A robot's hollow arm has two round windows, 64 mm across, through which a fitter reaches the screws of its joints: one in the top at one end, one in the underside at the other. Each window needs a cover that keeps dust out and cable wear in. Round each window the wall is flat and 7 mm thick, with four M3 threads on a 66 mm square centred on it. The flat is about 90 mm wide. Nothing loads the cover except a knock or a wiping cloth, and no screw head may catch either. It comes off only for repairs, in a clean indoor cell. Production is 40 covers a year.

Forty covers a year do not pay for a mould, and the cover carries no load, so I print it in PA12 and paint it. One shape serves both windows.

It is a plate 84 mm square, which laps the 64 mm window by 10 mm at the narrowest place and stays just inside the flat. The screws sit 9 mm in from the edges. A thickness of 5 mm lets me sink their heads 2 mm and keep 3 mm of nylon under them. A button head of M3 is only 1.65 mm high, so it ends below the surface and no cloth catches on it. An M3 × 10 then reaches 7 mm into the wall, its full thickness. The corners have a 14 mm radius and the outer rim a 3 mm one, which softens a knock and leaves no edge where paint would chip.

CAD program (CadQuery, mm):

```python
"""Arm lid."""

import cadquery as cq

LID = 84
LID_T = 5
LID_SCREWS = 66
CLEAR = {3: 3.4, 4: 4.5, 5: 5.5, 6: 6.6, 8: 9, 10: 11}
COUNTERBORE = {3: 6.2, 4: 8.2, 5: 9.8, 6: 11, 8: 14.5, 10: 17}

lid = (
    cq.Workplane("XY")
    .box(LID, LID, LID_T, centered=(True, True, False))
    .edges("|Z")
    .fillet(14)
    .faces(">Z")
    .edges()
    .fillet(3)
    .faces(">Z")
    .workplane(origin=(0, 0, LID_T))
    .rarray(LID_SCREWS, LID_SCREWS, 2, 2)
    .cboreHole(CLEAR[3], COUNTERBORE[3], 2)
)

result = lid
```
